Background: a rover runs on 120/80-12 tyres with inner tubes. The rim parts in its middle plane, so a tyre can be changed by hand. Two of these pieces, back to back, make one rim.

- Bead seat: 304 mm across. Flange: 333 mm across; its inner face lies 38 mm from the middle plane.
- Pressure: 2 bar at most, 3 bar while the tyre is seated.
- Tube valve: 8 mm stem, 134 mm from the axis.
- A rubber flap, 52 mm wide, covers the joint under the tube.
- Hub: 59.8 mm pilot, four M10 threads on a 100 circle, bolts with 30 mm washers.
- Worst load: 1,230 N upward and 740 N sideways at the tread, 250 mm from the axis.
- No moulds, casting patterns or press tools; simple aids made in the shop are fine.
- 16 a year.

A thin, round, hollow shape at this number suits spinning. Both halves are alike, so one former makes them all. The 4 mm 6061 sheet is spun soft, then solution-treated and aged to T6.

The discs touch at the hub. From a radius of about 120 mm they step back 5 mm each, leaving a 10 mm gap for spacers. Twelve 6.6 mm holes on a 270 circle tie the halves together only 17 mm under the bead seat, close to where the tyre pushes them apart. A 12 mm washer there ends at a radius of 141, just short of the bend at 142.

Each half has a 10 mm valve hole; the one not used gets a plug. That is the price of identical halves.

The weak place is the disc beside the wheel bolts. With the full side load I estimate 250 MPa in 3.04 mm sheet, against a yield of 240: it would miss the worst load by 4%. So the sheet is 4 mm, which brings the stress to 250 × (3.04 / 4)² = 144 MPa, for about 0.3 kg more on each half. The bend radius is 6 mm, as 5 would leave only 1 mm on the tyre's side at the foot of the flange. A load test must still show whether the disc bends.

Two things I ask of the wheel assembly's designer. The plug in the unused valve hole must snap into 4 mm; one made for sheet up to 3.2 mm won't. The M6 screws that tie the halves must be 35 mm long: two washers, two sheets and the spacer make 21.2 mm and a lock nut up to 8, so a 30 mm screw could end less than one thread beyond its nut.

CAD program (build123d, mm):

```python
"""Rim half."""

import math
from build123d import *

CLEAR = {3: 3.4, 4: 4.5, 5: 5.5, 6: 6.6, 8: 9, 10: 11, 12: 13.5}
WHEEL_PCD = 100
WHEEL_BOLTS = 4
WHEEL_PILOT = 60
RIM_T, BEAD_R, RIM_R, RIM_HALF, RIM_LIP = 4, 152, 166.5, 38, 50  # 12 x 3.00 motorcycle rim; the side load on the disc sets the sheet
RIM_SPACER = (6.4, 12, 10)
RIM_DISC, RIM_STEP_R, RIM_STEP, RIM_BEND = 116, 123, RIM_T + RIM_SPACER[2] / 2, 6
RIM_PCD, RIM_BOLTS = 270, 12  # close under the bead seat: the tyre runs at 2 bar at most, and is seated at 3
VALVE_R = 134
VALVE_HOLE = 10
DOWN = (Align.CENTER, Align.CENTER, Align.MAX)


def frame(origin=(0, 0, 0), z=(0, 0, 1), x=None):
    """A place with its z axis, and its x axis if that matters."""
    return Location(Plane(origin, x_dir=x or ((0, 1, 0) if abs(z[0]) > 0.9 else (1, 0, 0)), z_dir=z))


def circle_of(pcd, count, z, way=1, start=None):
    """Places on a bolt circle, looking along +z or -z."""
    turns = [math.radians((180 / count if start is None else start) + k * 360 / count) for k in range(count)]
    return [frame((pcd / 2 * math.cos(t), pcd / 2 * math.sin(t), z), (0, 0, way)) for t in turns]


def drill(places, d, depth):
    with Locations(*places):
        Cylinder(d / 2, depth, align=DOWN, mode=Mode.SUBTRACT)


def rim_line():
    """The rim half's hollow side, from the centre hole to the flange's lip."""
    well, lip = BEAD_R - RIM_T, RIM_R - RIM_T
    return FilletPolyline((WHEEL_PILOT / 2, RIM_T), (RIM_DISC, RIM_T), (RIM_STEP_R, RIM_STEP), (well, RIM_STEP), (well, RIM_HALF + RIM_T), (lip, RIM_HALF + RIM_T), (lip, RIM_LIP), radius=RIM_BEND)


with BuildPart() as rim:
    with BuildSketch(Plane.XZ):
        with BuildLine():
            rim_line()
            offset(amount=RIM_T, side=Side.RIGHT, kind=Kind.INTERSECTION)
        make_face()
    revolve(axis=Axis.Z)
    drill(circle_of(WHEEL_PCD, WHEEL_BOLTS, RIM_T, start=0), CLEAR[10], RIM_T)
    drill(circle_of(RIM_PCD, RIM_BOLTS, RIM_STEP), CLEAR[6], RIM_T)
    drill([frame((VALVE_R, 0, RIM_STEP))], VALVE_HOLE, RIM_T)

result = rim.part
```
